Design the fixed axle for the bottom rollers of a rubber-tracked machine. There are eight per machine, 2,400 a year.

Measure from the middle of the roller. Two sealed 6204 bearings (20 mm bore, 14 mm wide) sit in the roller with their inner faces 34 mm out on each side. Spacers with a 20.2 mm bore follow from 48 to 58.5 mm. The frame's side plates are 6 mm thick with inner faces 60 mm out, and each has a 13.5 mm hole. A 1.5 mm shim fills each gap. The complete roller must slide in between the plates from below, and depot staff must be able to change it with a spanner.

In the worst case one roller stands on a stone and carries half the machine, 4.2 kN. Everything runs in mud.

Because the roller slides in between plates that are already welded, nothing may stick out past 58.5 mm. The spacers therefore end there and the axle 0.3 mm sooner, at 58.2 mm from the middle, and a screw through each plate pulls into its end: M12, threaded 24 mm deep.

I turn it from C45 bright bar. The ends are 20 mm for the bearings and spacers. The middle is 26 mm between shoulders 34 mm out, so tightening the screws clamps bearing rings, spacers and shims into one solid stack without loading the balls. That is what the 0.3 mm is for: a 6204 may be up to 0.12 mm narrower than 14 mm, and if the axle ended flush with the spacers, the shims would seat on the axle and leave the rings loose. With the narrowest bearing the spacers still stand 0.18 mm proud of the axle, so they take the clamping.

On the stone, each bearing passes 2.1 kN at 41 mm out to a plate at 60 mm, a moment of 40 N m. Counting the 20 mm end as hollow, with the 12 mm thread through it, the stress is 58 MPa. C45 has ample reserve for shocks, and needs no hardening because nothing turns on it.

The part in CadQuery (millimetres):

```python
"""Roller axle."""

import cadquery as cq

PITCH = {3: 0.5, 4: 0.7, 5: 0.8, 6: 1, 8: 1.25, 10: 1.5, 12: 1.75, 14: 2, 16: 2}
CORE = {4: 3.3, 5: 4.2, 6: 5, 8: 6.8, 10: 8.5, 12: 10.2, 14: 12, 16: 14}
EDGE = 0.5
BEAM_HALF = 60
SIDE_SHIM = 1.5  # picked to fill the gap between the welded side plates
AXLE_HALF = BEAM_HALF - SIDE_SHIM  # to the outer faces of the spacers
END_GAP = 0.3  # the axle stops short of the spacers, so that they clamp even the narrowest bearing


def tap(body, size, end, depth):
    """Blind tapped holes, drilled three pitches deeper."""
    body = body.faces(end).workplane(origin=(0, 0, 0)).hole(size, depth)
    return body.faces(end).workplane(origin=(0, 0, 0)).hole(CORE[size], depth + 3 * PITCH[size])


def turned(diameter, half_length):
    """A centred cylinder, its outer corners chamfered."""
    return cq.Workplane("XY").cylinder(2 * half_length, diameter / 2).edges("%CIRCLE").chamfer(EDGE)


axle = turned(20, AXLE_HALF - END_GAP).union(turned(26, 34))
axle = tap(axle, 12, "<Z", 24)
axle = tap(axle, 12, ">Z", 24)

result = axle
```
